The rover's video aerial is a vertical steel rod, 4.5 mm in diameter, which is too short for its wavelength. A metal piece across its tip makes up for that, and this is the piece to design.

Take the rod's tip as datum. We want at least 45 mm of metal across it, mostly forward, with the forward end rising 8° from level. It must touch the rod metal to metal and stay on over rough ground without a screw. Nothing else is within 35 mm of the tip. It works outdoors in dry, dusty weather, and its only load is its own weight and the jolts of slow driving. Keep it light, since it sits at the highest point. Two a year are needed.

A plain turned bar of 6061 conducts, is light and needs one cross hole. It is 50 mm long, 10 mm behind the rod and 40 mm in front. The rear 30 mm are 10 mm thick, which gives the rod a socket about 5 mm deep to the bar's axis. In front of that it tapers to 6.8 mm, and the front end has a bore 5 mm wide and 10 mm deep.

The socket is 4.6 mm for the 4.5 mm rod, a gap for adhesive. It is drilled 8° off square, so the slant comes from the part and nobody has to set it. The rod's end bears on the drilled floor, metal on metal.

The piece weighs about 8 g and its weight hangs 10 mm ahead of the rod, under 1 N mm. Some 70 mm² of bond is ample for that.

The part in CadQuery (millimetres):

```python
"""Crosspiece. Turned about z; it sits on the mast's tip at a slant."""

import math

import cadquery as cq


def turned(profile):
    """Revolves (r, z) points about z."""
    return cq.Workplane("XZ").polyline(profile).close().revolve(360, (0, 0), (0, 1))


def blind(d, depth, at, way):
    """A drilled hole with its point."""
    r = d / 2
    hole = turned([(0, 0), (r, 0), (r, depth), (0, depth + 0.6 * r)])
    place = cq.Location(cq.Plane(origin=at, normal=way))
    return cq.Workplane(obj=hole.val().moved(place))


MAST_D = 4.5
CROSSPIECE, CROSSPIECE_BORE = [(5, -10), (5, 20), (3.4, 21), (3.4, 40)], (5, 10)
CROSSPIECE_AT = math.radians(82)

up = cq.Vector(-math.sin(CROSSPIECE_AT), 0, math.cos(CROSSPIECE_AT))

result = (
    turned([(0, CROSSPIECE[0][1]), *CROSSPIECE, (0, CROSSPIECE[-1][1])])
    .cut(blind(*CROSSPIECE_BORE, (0, 0, CROSSPIECE[-1][1]), (0, 0, -1)))
    .cut(blind(MAST_D + 0.1, 7, up * -7, up))
)
```
